Please design the top deck of a 250 mm racing quadcopter. The video transmitter hangs under it, antennas stand on it, and an action camera of 75 g may ride at its origin, pressing with 2.1 N at full thrust.

Datum: craft's centre, x to the pilot's left, y to the tail, mm.
- 2 mm screws: nose (0, −27.8), side covers (±15.6, 25), tail block and antenna mount (±12.7, 56.3), transmitter (0, 41.3).
- Aerial jack: 6.35 mm thread at (0, 68), with a 9 mm washer.
- Transmitter switches, worked from above: x −4.4 to −0.3, y 31.9 to 34.5; and x ±4.2, y 36.8 to 38.3.
- A receiver's button, 2.4 mm across, lies deeper at (10.9, 36.9). The transmitter's side is at x = 10.2.
- Two 1.1 mm aerial leads come up at (±15, 42.3).
- The nose ends at y = −31.2, but two horns run on to y = −24.4 outside x = ±10.6.

12,000 a year.

A flat plate does all of this, so it's stamped from 1.5 mm 7075-T6 and anodised. The transmitter's jack and screw clamp straight to the metal.

The front is a neck 20.8 mm wide that slips between the nose's horns with 0.2 mm a side. The neck's roots are rounded to 0.7 mm, which leaves 0.19 mm to the horns' corners. The 1.1 mm of the switches' slots would leave only 0.07 mm there, which the moulding's tolerance can use up. Behind the horns the deck widens to about 37 mm to reach the side covers' screws, then tapers to the tail, where it still leaves metal all round the jack's washer.

The switches get slots with 0.5 to 0.9 mm of room round them. The hole for the button is 4.5 mm wide and sits 1.5 mm further out than the button, so that a pin passes beside the transmitter. Screws and aerial leads share one punch size, 2.3 mm.

An arrow-shaped window near the origin leaves 16 mm of metal across. With the camera between the nose's and the covers' screws, the moment is 28 N mm, which gives about 5 MPa there.

CAD program (build123d, mm):

```python
"""Deck. x and y are from the craft's centre, z from the floor it stands on."""

from math import radians, sin, tan
from build123d import *

CUT = Mode.SUBTRACT
SIDES, ARC = (1, -1), "arc"
DRAFT = 1.0
CLEAR = 2.3
DECK_Z = 71.5
PLATE_T = 1.5
CORNER_R = 1.1
NECK_ROOT_R = 0.7  # a larger one comes too near the corners of the nose's horns
DECK_TOP = DECK_Z + PLATE_T
DECK_FRONT_Y, DECK_NOSE_SCREW, DECK_COVER_SCREW, DECK_TAIL_SCREW = -31, (0, -27.8), (15.6, 25), (12.7, 56.3)
DECK_NECK_X, HORN_Y, VTX_SCREW = 10.4, -24.4, (0, 41.3)
COAX_HOLE = (15, 42.3)
MAST_Y = 68


def outline(corners, plane=Plane.XY, lift=0):
    """A face on a plane from its corners: (u, v), (u, v, radius), or (u, v, ARC) for an arc between its neighbours."""
    spots, runs = [Vector(c[0], c[1], lift) for c in corners], []
    for k, corner in enumerate(corners):
        here = spots[k]
        if len(corner) < 3 or not corner[2]:
            runs.append([here])
            continue
        if corner[2] == ARC:
            runs.append([spots[k - 1], here, spots[(k + 1) % len(spots)]])
            continue
        back, on = (spots[k - 1] - here).normalized(), (spots[(k + 1) % len(spots)] - here).normalized()
        half = radians(back.get_angle(on)) / 2
        run = corner[2] / tan(half)
        runs.append([here + back * run, here + (back + on).normalized() * corner[2] * (1 / sin(half) - 1), here + on * run])
    edges = []
    for run, after in zip(runs, runs[1:] + runs[:1]):
        if len(run) == 3:
            edges.append(Edge.make_three_point_arc(*run))
        if (after[0] - run[-1]).length > 1e-5:
            edges.append(Edge.make_line(run[-1], after[0]))
    face = Face(Wire(edges))
    return (face if face.normal_at().Z > 0 else -face).moved(plane.location)


def inset(corners, by):
    """The same corners with every side moved inward."""
    sense = 1 if sum(a[0] * b[1] - b[0] * a[1] for a, b in zip(corners, [*corners[1:], corners[0]])) > 0 else -1
    spots, out = [Vector(c[0], c[1]) for c in corners], []
    for k, corner in enumerate(corners):
        a, b = (spots[k] - spots[k - 1]).normalized(), (spots[(k + 1) % len(spots)] - spots[k]).normalized()
        moved = spots[k] + Vector(-a.Y - b.Y, a.X + b.X) * (sense * by / (1 + a.dot(b)))
        radius = corner[2] if len(corner) > 2 else 0
        out.append((moved.X, moved.Y, radius and max(radius - (by if a.cross(b).Z * sense > 0 else -by), 0.3)))
    return out


def both(half):
    """An outline symmetric about x = 0 from its half."""
    return [*half, *((-c[0], *c[1:]) for c in reversed(half) if c[0])]


def pairs(*spots):
    return [(side * x, y) for x, y in spots for side in SIDES if x or side > 0]


def oblong(x0, x1, y0, y1, radius=0):
    return [(x0, y0, radius), (x1, y0, radius), (x1, y1, radius), (x0, y1, radius)]


def block(corners, start, end, draft=DRAFT, plane=Plane.XY, mode=Mode.ADD):
    """An extrusion of true size at start that narrows toward end by its draft."""
    if not draft:
        return extrude(outline(corners, plane, start), end - start, dir=plane.z_dir, mode=mode)
    return loft([outline(corners, plane, start), outline(inset(corners, abs(end - start) * tan(radians(draft))), plane, end)], ruled=True, mode=mode)


def posts(spots, d, start, end, draft=DRAFT, plane=Plane.XY, mode=Mode.ADD):
    """Round bosses or pins of true size at start."""
    r, tip = d / 2, d / 2 - abs(end - start) * tan(radians(draft))
    seats = [Plane(plane.from_local_coords((u, v, start)), z_dir=plane.z_dir * (1 if end > start else -1)) for u, v in spots]
    return add([Solid.make_cone(r, tip, abs(end - start), at) if draft else Solid.make_cylinder(r, abs(end - start), at) for at in seats], mode=mode)


def holes(spots, d, start, end, plane=Plane.XY, draft=0):
    return posts(spots, d, start, end, draft, plane, CUT)


with BuildPart() as plate:
    block(both([(DECK_NECK_X, DECK_FRONT_Y, 1), (DECK_NECK_X, HORN_Y + 0.6, NECK_ROOT_R), (12.2, HORN_Y + 0.6), (18.6, 2, 3), (18.3, 46, 3), (16.4, 57, 3), (9, 77, 3)]), DECK_Z, DECK_TOP, 0)
    block(both([(0, -21.3, 1.2), (4.3, -18.2, 1.2), (10.4, 1.2, 1.2), (4.2, 4.5, 1.2), (2, 2.2, 1.2)]), DECK_Z, DECK_TOP, 0, mode=CUT)
    block(oblong(-5.2, 0.5, 31.3, 35.1, CORNER_R), DECK_Z, DECK_TOP, 0, mode=CUT)  # display switch
    block(oblong(-5.1, 5.1, 36.3, 38.8, CORNER_R), DECK_Z, DECK_TOP, 0, mode=CUT)  # channel switch
    holes([(12.4, 37.6)], 4.5, DECK_Z, DECK_TOP)  # reaches the receiver's bind button
    holes([(0, MAST_Y)], 6.6, DECK_Z, DECK_TOP)
    holes(pairs(DECK_NOSE_SCREW, DECK_COVER_SCREW, DECK_TAIL_SCREW, COAX_HOLE, VTX_SCREW), CLEAR, DECK_Z, DECK_TOP)

result = plate.part
```
